A rotary handle on a hinged cover must move a sliding switch in the box below and show its state. This part turns with the handle, under the cover. Datum: handle pivot, with +y towards the switch, in the off position.

- Turns 45° anticlockwise to on.
- Held to a 32 mm hub by two M5 screws 12 mm apart, on a line 32° clockwise from x.
- Moves a 6 mm pin along the line y = 42, from x = +17.4 to -17.4. The pin enters as the cover shuts; the cover must not shut if handle and switch disagree.
- Box wall at y = 51.5.
- Fills a 38 x 26 mm window centred at y = -98 with one legend when off and another when on.
- A fixed 5 mm pin at y = -58 limits the turn.
- A 1.5 mm thick lock nose dips through this plane 18.5 mm from the pivot, on the window's side, square to the screws' line.
- 100 N on the handle, 49 mm out.
- 3,000 a year.

One flat piece can do the driving, stopping and showing, so I cut it by laser from 2 mm DC01 and paint it black as the ground for the legends.

The fork is a slot 6.7 mm wide, open outwards. At the ends of the stroke the pin stands 45.5 mm from the pivot and its far side at 48.5. The rim is at 49: it still holds the pin, and it clears the wall at 51.5. The rim runs 45° to each side of the slot, so a pin at the wrong end of its stroke meets the plate with half its width and keeps the cover open.

Opposite, a fan overlaps the window by 1.5 mm at both ends of the turn. An arc-shaped opening lets the stop pin through, with 0.8 mm to spare at off and on. An 11 x 4 mm slot takes the lock nose and backs it.

The handle's 4.9 Nm puts about 410 N on each screw, or 41 MPa of bearing in the plate.

CAD program (build123d, mm):

```python
"""Drive plate. A fork for the slide's pin, and a fan whose two ends stand under the window when off and on."""

from build123d import *

SKIN, PLATE = 1.5, 2  # enclosure sheet; mechanism sheet
M5_CLEAR = 5.5
WINDOW_AT, WINDOW = (40, -34), (38, 26)
PIVOT, OFF_ANGLE, SWING = (40, 64), -32, 45
HANDLE_W = 34
LOCK_Y = -HANDLE_W / 2 - SKIN
HUB_D = 32
HUB_PITCH = 12
DRIVE_R = 42
STOP_R, STOP_PIN = 58, (5, 8)
STUD_D = 6


def holes(places, d):
    with Locations(*places):
        Circle(d / 2, mode=Mode.SUBTRACT)


reach, half = PIVOT[1] - WINDOW_AT[1] + WINDOW[1] / 2 + 1.5, WINDOW[0] / 2 + 1.5
off_end = [Vector(half, -70), Vector(half, -reach), Vector(-half, -reach)]
on_end = [Vector(-v.X, v.Y).rotate(Axis.Z, -SWING) for v in reversed(off_end)]
with BuildSketch() as opening:  # its ends meet the cover's stop pin just past off and on
    with BuildLine():
        arcs = [CenterArc((0, 0), STOP_R + r, -90, -SWING) for r in (-15, 15)]
        for end in (0, 1):
            Line(arcs[0] @ end, arcs[1] @ end)
    make_face()
    offset(amount=STOP_PIN[0] / 2 + 0.8)
with BuildPart() as p:
    with BuildSketch():
        with BuildLine():
            FilletPolyline((12, 0), *off_end, *on_end, (-8, 8), radius=3, close=True)
        make_face()
        Circle(HUB_D / 2 + 1)
        add(opening.sketch, mode=Mode.SUBTRACT)
        with BuildLine():  # the sector lands on the pin unless handle and switch agree
            rim = CenterArc((0, 0), DRIVE_R + 7, 90 - 1.5 * SWING, 2 * SWING)
            Polyline(rim @ 1, (0, 0), rim @ 0)
        make_face()
        with PolarLocations(DRIVE_R, 1, 90 - SWING / 2):
            with Locations((6, 0)):
                SlotCenterToCenter(18, STUD_D + 0.7, mode=Mode.SUBTRACT)
        with Locations(Rot(Z=OFF_ANGLE)):
            holes([(-HUB_PITCH / 2, 0), (HUB_PITCH / 2, 0)], M5_CLEAR)
            with Locations((0, LOCK_Y)):  # takes the padlock lever's nose, and backs it
                RectangleRounded(11, 4, 1, mode=Mode.SUBTRACT)
    extrude(amount=PLATE)

result = p.part
```
